- Houses the mains connections and run capacitor on top of a pump's motor.
- Datum: box centre on the crown of the motor frame; y toward the fan. The crown is curved, 100 mm radius, and gets hot.
- In the frame on the centreline: M4 fixing holes at y −13.5 and 24, M4 earth screw at y 11 on bare metal, 14 mm hole for the winding's leads at y −25.
- Contents: capacitor 44 × 58 × 30 mm, rated for 85 °C, with one fixing ear; three-pole terminal strip on two screws 8 mm apart.
- Cord: M20 gland toward the fan, with a 26 mm hexagon nut inside.
- Lid: 92 mm square, foam gasket, four 3.9 mm tapping screws at ±37.5 mm; with the gasket it adds 9.5 mm of height inside.
- Indoors, 220 V; 3,000 a year.

Mains voltage calls for an insulating, flame-retardant box, and its posts, ribs and screw bosses come free in a moulding. It is PC-ABS V0, with 2.5 mm walls and about 1° of draft.

The underside is a saddle of 100 mm radius, so it beds on the crown. A sleeve reaches into the frame's lead hole and keeps the wires off its metal edge. The floor is open at the earth screw, so the lug and its toothed washer are clamped to bare metal and not to plastic that can creep.

The capacitor lies on ribs and a post, 6 mm above the hot floor. The air gap helps, but its temperature must be measured against 85 °C. The box is 32 mm high, and the lid's extra room takes the top of the capacitor.

The gland hole is 15.8 mm above the crown. The nut's lower flat then sits 0.3 mm over the floor, which stops it turning while the gland is screwed in from outside.

The part in CadQuery (millimetres):

```python
"""Terminal box."""

import math

import cadquery as cq

CLEAR = {4: 4.5, 5: 5.5, 6: 6.6}
CROWN_R = 100
BOX_H = 32
BOX_WALL = 2.5
BOX_W = 86
BOX_CORNER = 15
RIM_T = 2
LID_W = 92
LID_SCREWS = [(x, y) for x in (-37.5, 37.5) for y in (-37.5, 37.5)]
GLAND_H = 15.8
GLAND_HOLE = 20.2
LID_R, LID_PILOT, LID_PILOT_H = 6, 3.1, 11
BOX_SCREWS, LEAD_AT, LEAD_HOLE, EARTH_AT = (-13.5, 24), -25, 14, 11
POST_H, STRIP_AT, STRIP_PITCH = 8.5, (28, -4), 8
EAR_AT = (-32, -6)


def level(z):
    return cq.Workplane("XY", origin=(0, 0, z))


def cone(bottom_radius, top_radius, height, base):
    return cq.Workplane(
        obj=cq.Solid.makeCone(bottom_radius, top_radius, height, cq.Vector(*base))
    )


def ears(places, radius):
    """Round-ended lugs that run toward the centre."""
    lugs = level(BOX_H)
    for x, y in places:
        length = 0.2 * math.hypot(x, y) + 2 * radius
        angle = math.degrees(math.atan2(y, x))
        lugs = lugs.pushPoints([(0.9 * x, 0.9 * y)]).slot2D(length, 2 * radius, angle)
    return lugs


def octagon(width, corner, radius):
    return (
        cq.Sketch()
        .rect(width, width)
        .vertices()
        .chamfer(corner)
        .reset()
        .vertices()
        .fillet(radius)
        .reset()
    )


def box_room():
    return (
        level(BOX_H)
        .placeSketch(octagon(BOX_W - 2 * BOX_WALL, BOX_CORNER - 1.5, 4))
        .extrude(BOX_WALL - BOX_H, taper=1)
        .faces("<Z")
        .edges()
        .fillet(0.8)
    )


def strip_screws():
    return [(STRIP_AT[0] + side * STRIP_PITCH / 2, STRIP_AT[1]) for side in (-1, 1)]


def lid_plate():
    return cq.Sketch().rect(LID_W, LID_W).vertices().fillet(LID_R).reset()


box = (
    level(BOX_H)
    .placeSketch(octagon(BOX_W, BOX_CORNER, 6.5))
    .extrude(-BOX_H, taper=1)
)
box = box.union(level(BOX_H).placeSketch(lid_plate()).extrude(-RIM_T, taper=1))
box = box.union(ears(LID_SCREWS, 4).extrude(-13, taper=1))

# saddle round the floor's openings, and two ribs
box = box.union(
    level(0).rect(24, 74).pushPoints([(-28, 0), (28, 0)]).rect(2, 66).extrude(-5, taper=1)
)
box = box.cut(
    cq.Workplane("XZ", origin=(0, 0, -CROWN_R - 0.02))
    .circle(CROWN_R)
    .extrude(LID_W / 2, both=True)
)
box = box.cut(box_room())

# sleeve for the winding's leads
box = box.union(cone(LEAD_HOLE / 2 - 0.35, LEAD_HOLE / 2 - 0.15, 10, (0, LEAD_AT, -10)))
box = box.cut(cone(LEAD_HOLE / 2 - 1.8, LEAD_HOLE / 2 - 1.4, 21, (0, LEAD_AT, -21 / 2)))

# the earth lug lies on the frame's bare spot
box = box.cut(
    level(BOX_WALL)
    .pushPoints([(0, EARTH_AT - 7)])
    .slot2D(14 + 12, 12, 90)
    .pushPoints([(0, y) for y in BOX_SCREWS])
    .circle(CLEAR[4] / 2)
    .extrude(-BOX_WALL - 0.3)
)

for places, outside, pilot in ([EAR_AT], 6.2, 2.3), (strip_screws(), 5, 1.7):  # posts
    for x, y in places:
        box = box.union(
            cone(outside / 2 + 0.15, outside / 2, POST_H - BOX_WALL, (x, y, BOX_WALL))
        )
    box = box.cut(level(BOX_WALL).pushPoints(places).circle(pilot / 2).extrude(POST_H))

# ribs under the capacitor
box = box.union(
    level(BOX_WALL)
    .pushPoints([(-22, EAR_AT[1])])
    .rect(1.6, 44)
    .pushPoints([(13, -17)])
    .rect(1.6, 6)
    .extrude(POST_H - BOX_WALL, taper=1)
)

for x, y in LID_SCREWS:
    box = box.cut(
        cone(
            LID_PILOT / 2 - 0.06,
            LID_PILOT / 2 + 0.06,
            LID_PILOT_H,
            (x, y, BOX_H - LID_PILOT_H),
        )
    )

box = box.cut(
    cq.Workplane("XZ", origin=(0, BOX_W / 2, GLAND_H)).circle(GLAND_HOLE / 2).extrude(4)
)

result = box
```
